A travelling winder squeezes batter from a pouch in a pancake machine, and this part carries the winder's guide and rack on the rear of an upright sheet wall, so that the whole winder comes off as one unit; 1,000 a year. With x from the machine's middle and z from the counter, M4 studs stand 10.5 mm out of the wall at (-192, 330), (150, 330), (-192, 294), (-20, 294) and (150, 294), and a 25 mm spindle head passes through at z 325 while travelling from x 116 to -146. A guide rail 355 mm long starts at x -195 on z 356, with seven M3 screws, a rack from x -164 to 134 has five M3 screws on z 304.5, and the 45.4 mm slider must be stopped at both ends of its travel against up to 160 N.

Rail and rack must stay parallel, so both sit on one flat plate. It is 5 mm 6061-T6: stiff, light, and thick enough to tap M3 with ten turns of thread. The outline is laser cut, and a jig then guides the drilling, tapping and reaming, so the hole positions do not depend on the laser.

The plate is 360 x 79 mm. A slot 292 x 28 mm lets the spindle's head travel with 1.5 mm to spare above and below.

Five 4.5 mm holes go over the studs, which leaves 5.5 mm of stud for each nut. Seven tapped holes take the rail and five the rack.

Two holes, reamed to 5.97 mm, hold 6 mm dowel pins by a press fit at x 141.8 and -171.8. The slider meets these pins at the ends of its travel, so the stops come off with the winder and keep their setting.

The model, in CadQuery:

```python
"""Winder bed. Carries rail, rack and stops, so that the winder comes off as one unit."""

import cadquery as cq

TF = 1.5
M4_CLEAR = 4.5
WALL = 297  # the bulkhead's front face
WALL_BACK = WALL + TF
WINDER_TEETH = 20
WINDER_X, WINDER_Z, WINDER_TRAVEL = 116, 325, 262
WINDER_SLOT = 28
BED_X, BED_Z, BED_T = (-200, 160), (287, 366), 5
BED_STUDS = [(-192, 330), (150, 330), (-192, 294), (-20, 294), (150, 294)]
GUIDE_Z = 356
GUIDE_X = -195
GUIDE_SCREWS = [GUIDE_X + 17.5 + 25 * k for k in (0, 2, 4, 6, 8, 10, 13)]
SLIDER_L = 45.4
RACK_X = (-164, 134)
RACK_HOLE = -10.5
RACK_Z = WINDER_Z - WINDER_TEETH / 2
RACK_SCREWS = [RACK_X[0] + 9 + 60 * k for k in range(5)]
STOP_D = 6
STOP_PRESS = 0.03
END_STOPS = [(x + s * (SLIDER_L + STOP_D + 0.2) / 2, GUIDE_Z - 10) for x, s in ((WINDER_X, 1), (WINDER_X - WINDER_TRAVEL, -1))]


def front(y):
    """Sketch in x and z; a positive extrusion comes forward."""
    return cq.Workplane("XZ", origin=(0, y, 0))


def holes(points, d):
    return front(WALL_BACK).pushPoints(points).circle(d / 2).extrude(-BED_T)


bed = (
    front(WALL_BACK)
    .center(sum(BED_X) / 2, sum(BED_Z) / 2)
    .rect(BED_X[1] - BED_X[0], BED_Z[1] - BED_Z[0])
    .extrude(-BED_T)
    .edges("|Y")
    .fillet(3)
)
slot = (
    front(WALL_BACK)
    .center(WINDER_X - WINDER_TRAVEL / 2, WINDER_Z)
    .slot2D(WINDER_TRAVEL + WINDER_SLOT + 2, WINDER_SLOT)
    .extrude(-BED_T)
)

result = (
    bed.cut(slot)
    .cut(holes(BED_STUDS, M4_CLEAR))
    .cut(holes(END_STOPS, STOP_D - STOP_PRESS))
    .cut(holes([(x, GUIDE_Z) for x in GUIDE_SCREWS] + [(x, RACK_Z + RACK_HOLE) for x in RACK_SCREWS], 3))
)
```
